- Holds apart the outer rings of two small ball bearings in an encoder, so that the pair can be preloaded and does not tilt.
- Bearings: 17 × 26 × 5 mm each; inner rings are 19.8 mm outside and turn at up to 3,000 rpm.
- Both sit in an aluminium base with a bore of 26.02 mm, fixed there with retaining compound.
- Depth in that bore, from its lip to its end: 14 mm for both bearings and the spacer.
- Preload: 20 N, applied through the inner rings.
- Warm and clean; it must shed nothing.
- 4,000 a year.

The wider the bearings stand, the less the encoder's disc tilts. The spacer therefore takes all the depth that the bearings leave: 14 − 2 × 5 = 4 mm, which puts their centres 9 mm apart.

It may touch only the outer rings. The bore is 23 mm, 1.6 mm clear of the turning inner rings all round. The outside is 25.9 mm, so it slides into the base without being gripped and sits square on the ring faces.

Aluminium expands with the base around it, so warming changes the preload little. A load of 20 N is nothing for this section.

The ring is turned and parted from tube. Its edges are broken by 0.3 mm, which removes burrs that would tilt a bearing and leaves room for a trace of retaining compound.

CAD program (build123d, mm):

```python
"""Encoder spacer."""

import math
from build123d import *

LEAD_IN = 0.5
ENCODER_BEARING, ENCODER_LIP, ENCODER_SPACER = (17, 26, 5), (23, 1), 4  # 6803; bore and length of the lip before them; the spacer between them


def outline(corners, plane=Plane.XY):
    """A face through corners (u, v), rounded where a corner is (u, v, radius)."""
    with BuildSketch() as sketch:
        with BuildLine():
            Polyline(*[c[:2] for c in corners], close=True)
        make_face()
        for radius in {c[2] for c in corners if len(c) > 2}:
            spots = [c[:2] for c in corners if c[2:] == (radius,)]
            fillet([v for v in sketch.vertices() if any(math.dist((v.X, v.Y), s) < 1e-4 for s in spots)], radius)
    return plane * sketch.sketch


def section(corners):
    """A half section (radius, z), to be revolved about z."""
    return outline(corners, Plane.XZ)


def bush_profile(bore, outside, length, edge=LEAD_IN):
    """Bore and outside of a turned ring, each from z = 0 up, with their lead-ins."""
    return [[(d / 2 + way * edge, 0), (d / 2, edge), (d / 2, length - edge), (d / 2 + way * edge, length)] for d, way in ((bore, 1), (outside, -1))]


def bush_section(inside, outside):
    return section(inside + outside[::-1])


ENCODER_SPACER_PROFILE = bush_profile(ENCODER_LIP[0], ENCODER_BEARING[1] - 0.1, ENCODER_SPACER, 0.3)

with BuildPart() as spacer:
    revolve(bush_section(*ENCODER_SPACER_PROFILE))

result = spacer.part
```
